A transport robot charges through two copper contacts at its front. They sit on an acetal block, and the cables arrive at the block's back. This part takes the current through the block: 12 A for hours at a time.

From the block's back face to the contact's rear face is 38 mm, through a 10 mm hole. The contact has an M5 thread in its rear. The cable ends in an M5 ring terminal. A single M5 screw from the back, with a lock washer, holds terminal and contact together. The joint must stay tight for years, though acetal creeps under steady pressure. The contact must not drop out forward.

Dry indoor air. We need 800 a year, two per robot.

Creep settles the design. If the screw squeezed the block, the joint would loosen and heat up. So I put a metal sleeve through the hole, 0.3 mm longer than the way from back face to contact: 38.3 mm. The screw then clamps terminal, sleeve and contact metal to metal, and the block is only held captive between flange and contact.

The 0.3 mm is there for play. With stem and acetal both 38 mm long, a stem 0.1 mm short or a block 0.1 mm long would put part of the screw's force on the acetal. The stem's 38.3 mm is to be held within 0.05 mm either way, and the block's designer is asked to hold its 38 mm within 0.1 mm. That leaves the block 0.15 to 0.45 mm of play, and the 20 K warming that would lengthen the acetal about 0.07 mm more than the brass can't take it up.

It is turned from brass bar, which cuts cleanly and conducts well, and nickel plated. The stem is 9.9 mm thick, 0.1 less than the hole, with a 5.5 mm bore for the screw. That leaves 53 mm² of brass. At 12 A the loss is about 0.6 mV, or 7 mW, so the post adds no heat worth counting.

A flange 14 mm across and 3 mm thick rests on the block's back. It stops the post from following the contact forward, and gives the ring terminal a flat seat.

CAD program (build123d, mm):

```python
"""Contact post. It carries the current through the block: the screw clamps ring terminal, post and contact metal to metal, and the block is only captive"""

from build123d import *

CLEAR = {3: 3.4, 4: 4.5, 5: 5.5, 8: 9, 10: 11, 12: 12.5}  # clearance holes by thread
BLOCK_L = 40
BLOCK_SEAT = 2
CONTACT_POST_D, CONTACT_POST_PLAY, CONTACT_FLANGE_D, CONTACT_FLANGE_T = 10, 0.1, 14, 3
BLOCK_PLAY = 0.3  # along the stem, so that the screw never squeezes the acetal
CONTACT_POST_L = BLOCK_L - BLOCK_SEAT + BLOCK_PLAY  # within 0.05 either way


def rounded(corners):
    """A polygon through (x, y) or (x, y, radius) corners."""
    with BuildSketch() as outline:
        Polygon(*[corner[:2] for corner in corners], align=None)
        for x, y, radius in (corner for corner in corners if len(corner) == 3):
            fillet(outline.vertices().sort_by_distance((x, y, 0))[0], radius)
    return outline.sketch


def turned(points):
    """A solid of revolution about z, from (radius, z) or (radius, z, fillet) corners."""
    with BuildPart() as piece:
        revolve(Plane.XZ * rounded(points), Axis.Z)
    return piece.part


bore, stem, flange = CLEAR[5] / 2, (CONTACT_POST_D - CONTACT_POST_PLAY) / 2, CONTACT_FLANGE_D / 2

result = turned([(bore, -CONTACT_POST_L), (stem - 0.3, -CONTACT_POST_L), (stem, 0.3 - CONTACT_POST_L), (stem, 0), (flange, 0), (flange, CONTACT_FLANGE_T), (bore, CONTACT_FLANGE_T)])
```
